Behind a servo motor's resolver is a wiring room that needs a lid, which must keep out oil mist and splashes (IP54) and come off for service although it lies flush, with no edge to grip. Measured forwards from the motor's rear face, the housing is bored 44 mm for 6.5 mm and then 35 mm, with three M3 set screws pointing inward at 3.7 mm; the seal is an O-ring of 1.5 mm cord. The lid also carries a round circuit board, 29 mm across and 1.6 mm thick, with its back at 10 mm, on two 3 mm spacers and M2 x 8 screws 11 mm either side of the axis; 400 lids a year.

A round lid with a seal groove is lathe work, in 6061-T6. It has two diameters, 43.94 and 34.94 mm, which follow the stepped bore with 0.03 mm of play a side.

The set screws enter a groove 3.2 mm wide that runs all round, so the lid holds at whatever turn the leads prefer. The O-ring sits at 9.3 mm in a groove 1.2 mm deep, which squeezes its cord by a fifth.

A recess of 30 mm, from 7 mm on, takes the board and shields its edge. Its floor has two M2 threads, drilled 5.4 mm deep, so 1.6 mm of metal stays under them and nothing leaks through. A blind M3 thread in the middle of the outer face takes a screw to pull the lid out.

CAD program (build123d, mm):

```python
"""Rear cover."""

import math
from build123d import *

BODY_D = 56
LEAD_IN = 0.5
GLAND_W = 2
GLAND_DEPTH = 1.2
COVER_D, COVER_T, COVER_L, COVER_PLAY = 44, 6.5, 12, 0.06
ROOM_D = 35
COVER_RECESS_D = 30
COVER_FLOOR = 7
X_COVER_SCREW = 3.7
COVER_GROOVE_D = 42
X_COVER_GLAND = 9.3
BOARD_SCREW_X = 11
BOARD_TAP = (2, 1.6, 4.2, 5.4)
PULLER_TAP = (3, 2.5, 4.5, 5.6)
COVER_OUT = [(COVER_D - COVER_PLAY, 0, LEAD_IN), (COVER_D - COVER_PLAY, COVER_T, 0.4), (ROOM_D - COVER_PLAY, COVER_T), (ROOM_D - COVER_PLAY, COVER_L, LEAD_IN)]
COVER_BORE = [(0, 0), (0, COVER_FLOOR), (COVER_RECESS_D, COVER_FLOOR), (COVER_RECESS_D, COVER_L, 0.3)]
COVER_GROOVES = [(COVER_GROOVE_D, X_COVER_SCREW - 1.6, 3.2), (ROOM_D - 2 * GLAND_DEPTH, X_COVER_GLAND - GLAND_W / 2, GLAND_W)]


def outline(outside, bore=None):
    """The (diameter, z) points round a half section, outside first, with the chamfers cut."""
    corners = outside + (bore or [(0, outside[0][1]), (0, outside[-1][1])])[::-1]
    points = []
    for k, (d, z, *edge) in enumerate(corners):
        if not any(edge):
            points.append((d, z))
            continue
        for other in (corners[k - 1], corners[(k + 1) % len(corners)]):
            part = edge[0] / math.hypot((other[0] - d) / 2, other[1] - z)
            points.append((d + (other[0] - d) * part, z + (other[1] - z) * part))
    return points


def half_section(outside, bore=None, grooves=(), recesses=(), necks=()):
    with BuildSketch(Plane.XZ) as section:
        with BuildLine():
            Polyline([(d / 2, z) for d, z in outline(outside, bore)], close=True)
        make_face()
        for cuts, side in ((grooves, Align.MIN), (recesses, Align.MAX)):
            for d, z, width in cuts:
                with Locations((d / 2, z)):
                    Rectangle(BODY_D, width, align=(side, Align.MIN), mode=Mode.SUBTRACT)
        for d, z, width, radius in necks:
            with Locations((d / 2, z)):
                RectangleRounded(BODY_D, width, radius, align=(Align.MIN, Align.MIN), mode=Mode.SUBTRACT)
    return section.sketch


def tapped(tap):
    """The room of a blind tapped hole, down from z = 0."""
    thread, core, thread_depth, depth = tap
    with BuildPart() as room:
        revolve(half_section([(core, -depth), (core, -thread_depth), (thread, -thread_depth), (thread, 0)]), Axis.Z)
    return room.part


hole, puller = tapped(BOARD_TAP), tapped(PULLER_TAP)
with BuildPart() as cover:
    revolve(half_section(COVER_OUT, COVER_BORE, COVER_GROOVES), Axis.Z)
    with Locations((-BOARD_SCREW_X, 0, COVER_FLOOR), (BOARD_SCREW_X, 0, COVER_FLOOR)):
        add(hole, mode=Mode.SUBTRACT)
    # a screw in the middle draws the cover out
    add(puller, rotation=(180, 0, 0), mode=Mode.SUBTRACT)

result = cover.part
```
